If the hoist rope goes slack at a crane's tip sheave, it must not jump over the rim. A crossbar close to the rim prevents that, and this part is its body.

The sheave is 100 mm over its rims, and the 5 mm rope's centre runs at 45 mm radius. Two steel side plates, welded to the sides of a 50 mm wide tube, stand 50 mm apart, face to face. Each has a 6.6 mm hole 40.5 mm forward of the sheave's axis and 40.5 mm above it, and an M6 screw with a nut passes through both. The screw will be pulled tight, and the plates must not be drawn together, because the sheave turns between them.

Only a slack rope ever touches the bar. Indoor air, sometimes damp. Yearly need: 100.

The bar works only if the rope can't pass between it and the rim. The holes lie √(40.5² + 40.5²) = 57.3 mm from the axis, 7.3 mm outside the rim. With a 10 mm sleeve the gap is 2.3 mm, less than half the 5 mm rope. A 9 mm sleeve would leave 2.8 mm, enough for a rope to start wedging in. The running rope's outside is at 47.5 mm, so 4.8 mm stays free in normal work. The screw has 0.3 mm of play to each side in the plates, and the sleeve 0.25 mm on the screw, which could open the gap to 2.8 mm too. So both are pressed toward the sheave while the nut is tightened. The gap is then 1.7 mm, and 4.2 mm stays free over the running rope.

The sleeve is 50 mm long, the full distance between the plates, so the tightened screw clamps them on it and doesn't bend them inward. Tube and welds can shift that distance by some tenths, so the sleeve is cut 1 mm over length and faced to the gap measured at the holes. Its bore is 6.5 mm for the M6 screw.

A slack rope presses lightly; the screw loads the sleeve far more. Fully tightened, an M6 screw of class 8.8 pulls with about 10 kN. The sleeve's end bears on the plate between the 6.6 mm hole and the chamfer at 9 mm. That is 29 mm² if they are concentric, but only 26 mm² with the sleeve pressed 0.55 mm to one side. That would be 380 MPa, and 6061-T6 aluminium yields at about 275 MPa. So the nut is tightened to 5 N m only: the screw then pulls with 5 kN at most, which gives 190 MPa. With that, aluminium bar is strong enough, and it doesn't rust. It is turned, bored and cut off, with 0.5 mm chamfers on the outer edges.

The part in CadQuery (millimetres):

```python
"""Keeper sleeve. Passes the sheave's rim by less than half a rope"""

import cadquery as cq

CHAMFER = 0.5
BOOM = (50, 100, 4, 6)
KEEPER_D = 10


result = (
    cq.Workplane("XY")
    .circle(KEEPER_D / 2)
    .extrude(BOOM[0])
    .edges("%CIRCLE")
    .chamfer(CHAMFER)
    .faces(">Z")
    .workplane()
    .hole(6.5)
)
```
